Inside the robot's head, one piece should hold the stereo camera and the microphone pod, and give the head's lid something to be screwed to.

Measure from the neck's turning axis, in the plane of the head frame's two ledges. The ledges start 52 mm to each side, are 58 mm long, and take screws for plastics at 58 mm to the side, 22 mm ahead and behind. The camera hangs below the plane, centred 56 mm ahead, with two M3 threads 74 mm apart. The pod, 38 mm across, hangs 10 mm behind the axis on two M3 threads 22 mm apart. The lid's two M3 screws come down on the centre line, 36 mm ahead and behind.

The head leaves an oval 150 mm wide, 75 mm back and 85 forward. Camera and pod weigh 135 g. 40 a year.

All the fixing points lie in one plane, so a flat plate does the job without a bend. I cut it by laser from 3 mm 5052 sheet, tumble it and anodise it black.

Three millimetres is set by the lid's screws: tapped M3 gets six turns of thread in it, so no nuts are needed inside a closed head. For 135 g the plate is stiff enough to keep the camera's view steady against the frame.

The outline follows the points it has to reach. It is 128 mm wide over the ledges, narrows to 92 mm at the camera in front and to 60 mm behind, and stays clear of the head's wall. Camera, pod and ledge screws get 3.4 mm holes. Two windows of 22 x 66 mm lie between the fixing points and save 22 g at the top of the robot.

The model, in build123d:

```python
"""Sensor carrier. The plane of the ledges lies at z = 166, as z counts from the axis on which the head nods; +y is ahead."""

import math
from dataclasses import dataclass, replace
from build123d import *

SIDES = {-1: "left", 1: "right"}
PITCH = {2: 0.4, 2.5: 0.45, 3: 0.5, 4: 0.7, 5: 0.8, 6: 1, 8: 1.25}
HEAD = {2: 3.8, 2.5: 4.5, 2.9: 5.5, 3: 5.5, 4: 7, 5: 8.5, 6: 10, 8: 13}  # ISO 4762, class 12.9, set in threadlocker; 2.9 is the screw for plastics
CLEARANCE = {2: 2.4, 2.5: 2.9, 2.9: 3.4, 3: 3.4, 4: 4.5, 5: 5.5, 6: 6.6, 8: 9}
LENGTHS = (4, 5, 6, 8, 10, 12, 14, 16, 20, 25, 30, 35, 40, 45, 50, 55, 60, 65, 70)
DRILL_POINT = 140


def facing(at, z, x=None):
    """The place at a point, with its z and x along two directions."""
    return Location(Plane(origin=at, x_dir=x or ((0, 1, 0) if abs(z[0]) == 1 else (1, 0, 0)), z_dir=z))


@dataclass(frozen=True)
class Screws:
    """Like screws. A place is the middle of the face under the head, with the shank toward -z; grip is what the shank passes before its thread."""
    d: float
    grip: float
    places: tuple
    long: float = 0

    @property
    def length(self):
        return self.long or next(n for n in LENGTHS if n >= self.grip + 1.5 * self.d - 0.01)

    def at(self, place):
        return replace(self, places=tuple(place * p for p in self.places))

    def only(self, *which):
        return replace(self, places=tuple(self.places[k] for k in which))


def row(d, grip, points, head, long=0):
    return Screws(d, grip, tuple(facing(p, head) for p in points), long)


Z = (0, 0, 1)
MINUS_X = (-1, 0, 0)
MINUS_Z = (0, 0, -1)


def unit_screws(size, grip, d=3):
    """Two screws through a tray into a bought box that stands on z = 0."""
    return row(d, grip, [(s * (size[0] / 2 - 8), 0, -grip) for s in SIDES], MINUS_Z)


TRAY = 3
CARRIER_Z = 166
CARRIER_SCREWS = row(2.9, TRAY, [(x, y, CARRIER_Z + TRAY) for x in (-58, 58) for y in (-22, 22)], Z, 9.5)
CROWN_SCREWS = row(3, 4, [(0, y, CARRIER_Z + TRAY + 4) for y in (-36, 36)], Z, 8)
STEREO_CAMERA = (90, 24, 24)
MICROPHONE = (38, 38, 44)
STEREO_SEAT, MICROPHONE_SEAT = facing((0, 56, CARRIER_Z), MINUS_Z, MINUS_X), facing((0, -10, CARRIER_Z), MINUS_Z)
PLAN = (Plane.XY, Vector(Z))


def closed(bends):
    """The face inside arcs (start, middle, end) that straight lines join."""
    edges = []
    for (a, m, b), following in zip(bends, bends[1:] + bends[:1]):
        if (a - b).length > 1e-6:
            edges.append(Edge.make_three_point_arc(a, m, b))
        if (b - following[0]).length > 1e-6:
            edges.append(Edge.make_line(b, following[0]))
    return Face(Wire(edges))


def outline(*corners):
    """A polygon through (u, v) or (u, v, corner radius)."""
    points, bends = [Vector(c[0], c[1]) for c in corners], []
    for k, (p, corner) in enumerate(zip(points, corners)):
        r = corner[2] if len(corner) > 2 else 0
        a, b = (points[k - 1] - p).normalized(), (points[(k + 1) % len(points)] - p).normalized()
        half = math.acos(max(-1, min(1, a.dot(b)))) / 2
        bends.append((p + a * (r / math.tan(half)), p + (a + b).normalized() * (r / math.sin(half) - r), p + b * (r / math.tan(half))) if r else (p, p, p))
    return closed(bends)


def symmetric(*half):
    return outline(*half, *[(-c[0], *c[1:]) for c in reversed(half)])


def oblong(u0, u1, v0, v1, r=0):
    return outline((u0, v0, r), (u1, v0, r), (u1, v1, r), (u0, v1, r))


def pad(view, sketch, start, end, mode=Mode.ADD):
    plane, way = view
    extrude(Pos(way * start) * (plane * sketch), amount=end - start, dir=way, mode=mode)


def pocket(view, sketch, start, end):
    pad(view, sketch, start, end, Mode.SUBTRACT)


def half_section(*corners):
    """The sketch for a revolve about z, through (diameter, z) or (diameter, z, chamfer)."""
    points, path = [Vector(c[0] / 2, 0, c[1]) for c in corners], []
    for k, (p, corner) in enumerate(zip(points, corners)):
        path += [p + (points[n % len(points)] - p).normalized() * corner[2] for n in (k - 1, k + 1)] if len(corner) > 2 else [p]
    return Face(Wire.make_polygon(path))


def rounds(places, *corners, mode=Mode.SUBTRACT):
    """A hole or a boss of this outline (diameter, z) at each place."""
    shape = Solid.revolve(half_section((0, corners[0][1]), *corners, *([(0, corners[-1][1])] if corners[-1][0] else [])), 360, Axis.Z)
    add([place * shape for place in places], mode=mode)


def bosses(places, d, low, high, mode=Mode.ADD):
    rounds(places, (d, low), (d, high), mode=mode)


def holes(places, d, low, high):
    bosses(places, d, low, high, Mode.SUBTRACT)


def point_of(d):
    return d / 2 / math.tan(math.radians(DRILL_POINT / 2))


def clearance(screws, sunk=0, deep=0):
    """Clearance holes, counterbored so far above the heads' seats."""
    d, head = CLEARANCE[screws.d], HEAD[screws.d] + 0.6
    rounds(screws.places, *([(head, sunk), (head, 0)] if sunk else []), (d, 0), (d, -(deep or screws.grip)))


def tapped(screws, through=0):
    """Tapped holes: through so much, or blind with room under the screw and the tap. A screw for plastics gets its pilot hole."""
    if screws.d not in PITCH:
        return holes(screws.places, 0.8 * screws.d, -screws.length - 1, -screws.grip)
    if through:
        return holes(screws.places, screws.d, -screws.grip - through, -screws.grip)
    d, pitch = screws.d, PITCH[screws.d]
    end = -screws.length - 2 * pitch
    rounds(screws.places, (d, -screws.grip), (d, end), (d - pitch, end), (d - pitch, end - 2 * pitch), (0, end - 2 * pitch - point_of(d - pitch)))


with BuildPart() as carrier:
    pad(PLAN, symmetric((30, -46, 8), (64, -28, 6), (64, 28, 6), (46, 63, 6)), CARRIER_Z, CARRIER_Z + TRAY)
    for s in SIDES:
        pocket(PLAN, oblong(s * 24, s * 46, -22, 44, 8), CARRIER_Z, CARRIER_Z + TRAY)
    clearance(CARRIER_SCREWS)
    clearance(unit_screws(STEREO_CAMERA, TRAY).at(STEREO_SEAT))
    clearance(unit_screws(MICROPHONE, TRAY).at(MICROPHONE_SEAT))
    tapped(CROWN_SCREWS, TRAY)

result = carrier.part
```
